- Closes the leak-test port of a small underwater robot, and lets air in before the hull is pulled apart.
- Port: ABS, M6 thread right through its 14 mm length; top face 14 mm across. From that face, an O-ring seat 9.8 mm wide and 1.15 mm deep holds a 6 × 1.5 mm ring, and a plain mouth of 6.6 mm goes down to 1.7 mm.
- A 1 mm plastic keeper wire must stay looped on the part while it is turned and when it hangs loose.
- Turned by wet fingers, without tools.
- Pool water to 1 m.
- Volume: 150 a year.

Fingers must close this port tightly without wearing out an ABS thread. Acetal slides well on ABS and doesn't corrode, and the round shape comes off the lathe in one piece.

The M6 stem is 14 mm long and uses the whole length of the port's thread. That also makes opening safe: the O-ring lets go after 0.35 mm, about a third of a turn, while most of the thread still holds. A chamfer on the tip starts it straight.

The head is 14 mm across, like the port's face, and 4 mm high. Its flat underside presses on the O-ring and stops on the face, so the squeeze is always the same. Halfway up, a groove 1.5 mm wide and 1 mm deep takes the keeper wire. The wire can slip round in it, so it doesn't twist when the cap turns.

The model, in FreeCAD:

```python
"""Port cap."""

import FreeCAD as App
import Part
from FreeCAD import Vector

EDGE = 0.5
PORT_D = 14
PORT_CAP_H = 4
PORT_THREAD = 6
PORT_THREAD_L = 14
KEEPER_W, KEEPER_DEPTH = 1.5, 1


def outline(points):
    """A closed outline."""
    corners = [Vector(x, 0, z) for x, z in points]
    return Part.Face(Part.makePolygon(corners + corners[:1]))


def stem(d, length):
    """A threaded stem's outline from its end to its shoulder at 0."""
    return [(d / 2 - 0.7, -length), (d / 2, 0.7 - length), (d / 2, 0)]


PORT_CAP_OUTSIDE = stem(PORT_THREAD, PORT_THREAD_L) + [(PORT_D / 2, 0), (PORT_D / 2, PORT_CAP_H - EDGE), (PORT_D / 2 - EDGE, PORT_CAP_H)]

cap = outline([(0, -PORT_THREAD_L), *PORT_CAP_OUTSIDE, (0, PORT_CAP_H)]).revolve(Vector(0, 0, 0), Vector(0, 0, 1), 360)

# groove for the keeper wire
inner, outer = PORT_D / 2 - KEEPER_DEPTH, PORT_D / 2 + KEEPER_DEPTH
low, high = (PORT_CAP_H - KEEPER_W) / 2, (PORT_CAP_H + KEEPER_W) / 2
groove = outline([(inner, low), (outer, low), (outer, high), (inner, high)]).revolve(Vector(0, 0, 0), Vector(0, 0, 1), 360)

result = cap.cut(groove)
Part.show(result)
```
